It closes the base of a small turning sensor turret from below and carries the turret's drive. Datum: x and y from the pan axis, z above ground, mm.
- Base: bore 22.6 x 29.1, y −16.2 to 12.9, lower rim z 61, walls closing upward by 2.5°. Its two bosses end at z 62.2, for 1.4 mm screws from below at (7.5, −12) and (−7.5, 8.3).
- The base's latch hooks, 9 wide at y 0, stand at x ±11.3 and spring inward by 0.6.
- Gear motor, 6 across and 15 long, axis (0, −10.5), front face z 64.1, with a nose 3.6 across. Its pinion starts at z 65.4 and must mesh with a wheel on the pan axis. Tooth force about 2 N.
- Angle sensor on a 3 x 4 carrier, underside z 63.4, at (−4.75, 0).
- Plug 3.4 x 6 at (0.6, 7.3). Two motor wires come up near (7.2, −6). 60,000 a year.

The gear mesh depends on where this plate sits, so the base's bore centres it: the plate is 22.5 x 29 mm, 0.05 mm a side smaller, with the same 2.5° taper. The screws only hold it up. It is an ABS moulding 1.2 mm thick, which brings it level with the base's bosses.

The motor stands in a sleeve 8.3 mm across that reaches above and below the plate. It supports the motor over 5.6 mm, where the plate alone would hold it over 1.2 and let it tilt under the tooth force. The bore is 6.06 mm, 0.06 mm wider than the motor, so it doesn't clamp it: glue in that gap keeps the motor from turning and from dropping out. Sensor and plug are glued too. A lip 0.9 mm thick at the top sets the motor's height, with a 4 mm hole for its nose, and ends 0.4 mm under the pinion.

A small pedestal lifts the sensor to z 63.4. Beside each hook the plate is cut back to x ±10.2, which gives the hook 1.1 mm to spring into. Openings for plug and wires go straight through, so no slide is needed.

The part in OpenSCAD (millimetres):

```openscad
// Turret floor.
// Closes the base, whose bore centres it, and holds the pan motor, the angle sensor and the plug

$fn = 96;
eps = 0.01;

WALL = 1.2;
DRAFT = 1.0;
FAR = 120;  // reach of cuts that run right through
SMALL_CLEAR = 1.6;
PLINTH_HALF = 12.4;
PLINTH_FRONT = -17.3;
PLINTH_REAR = 14;
PLINTH_Z = 61;
PLINTH_DRAFT = 2.5;
HOOK_W = 9;
PLINTH_SCREWS = [[7.5, -12], [-7.5, 8.3]];
MODULE = 0.5;
WHEEL_TEETH = 30;
PINION_TEETH = 12;
GEAR_Z = 65.4;
PAN_MOTOR_D = 6;
PAN_MOTOR_Z = 65;
PAN_WIRE_HOLE = [7.2, -6];
MAGNET_BORE = 8;
MAGNET_D = 11;
PINION_Y = -MODULE * (WHEEL_TEETH + PINION_TEETH) / 2;
SENSOR_AT = [-(MAGNET_BORE + MAGNET_D) / 4, 0];
PLUG_AT = [0.6, 7.3];
PLUG_SIZE = [3.4, 6];

top = PLINTH_Z + WALL;
motor = [0, PINION_Y];

module twins() {
    children();
    mirror([1, 0, 0]) children();
}

// A round boss or hole, d across at start.
module peg(d, start, end, at = [0, 0], draft = 0) {
    length = abs(end - start);
    translate([at[0], at[1], start])
        mirror([0, 0, end < start ? 1 : 0])
            cylinder(h = length, r1 = d / 2, r2 = d / 2 - length * tan(draft));
}

module block(x0, x1, y0, y1, start, end) {
    translate([x0, y0, start]) cube([x1 - x0, y1 - y0, end - start]);
}

// A block with rounded corners. It narrows by the draft on its way from start to end.
module rounded_block(x0, x1, y0, y1, start, end, draft, radius) {
    hull()
        for (x = [x0 + radius, x1 - radius], y = [y0 + radius, y1 - radius])
            peg(2 * radius, start, end, [x, y], draft);
}

module plinth_plate(more = 0) {
    rounded_block(-PLINTH_HALF - more, PLINTH_HALF + more,
                  PLINTH_FRONT - more, PLINTH_REAR + more,
                  PLINTH_Z, top, PLINTH_DRAFT, max(2.4 + more, 0.5));
}

module sensor_post(w = 3.4, h = 4.4) {
    translate([SENSOR_AT[0], SENSOR_AT[1], 0])
        rounded_block(-w / 2, w / 2, -h / 2, h / 2, top - eps, GEAR_Z - 2, DRAFT, 0.4);
}

module plug_hole(w = PLUG_SIZE[0] + 0.1, h = PLUG_SIZE[1] + 0.1) {
    translate([PLUG_AT[0], PLUG_AT[1], 0])
        block(-w / 2, w / 2, -h / 2, h / 2, PLINTH_Z - 1, top + 1);
}

module turret_floor() {
    difference() {
        union() {
            difference() {
                plinth_plate(-1.15);
                twins()
                    block(PLINTH_HALF - 2.2, FAR, -HOOK_W / 2 - 0.5, HOOK_W / 2 + 0.5,
                          PLINTH_Z - 1, top + 1);
            }
            peg(PAN_MOTOR_D + 2.3, top - eps, PAN_MOTOR_Z, motor, DRAFT);
            peg(PAN_MOTOR_D + 2.3, PLINTH_Z + eps, PLINTH_Z - 2.5, motor, DRAFT);
            sensor_post();
        }
        peg(PAN_MOTOR_D + 0.06, PLINTH_Z - 3, PAN_MOTOR_Z - 0.9, motor);
        peg(PAN_MOTOR_D - 2, top, PAN_MOTOR_Z + eps, motor);
        plug_hole();
        for (at = PLINTH_SCREWS)
            peg(SMALL_CLEAR, PLINTH_Z - 1, top + 1, at);
        peg(2.6, PLINTH_Z - 1, top + 1, PAN_WIRE_HOLE);
    }
}

turret_floor();
```
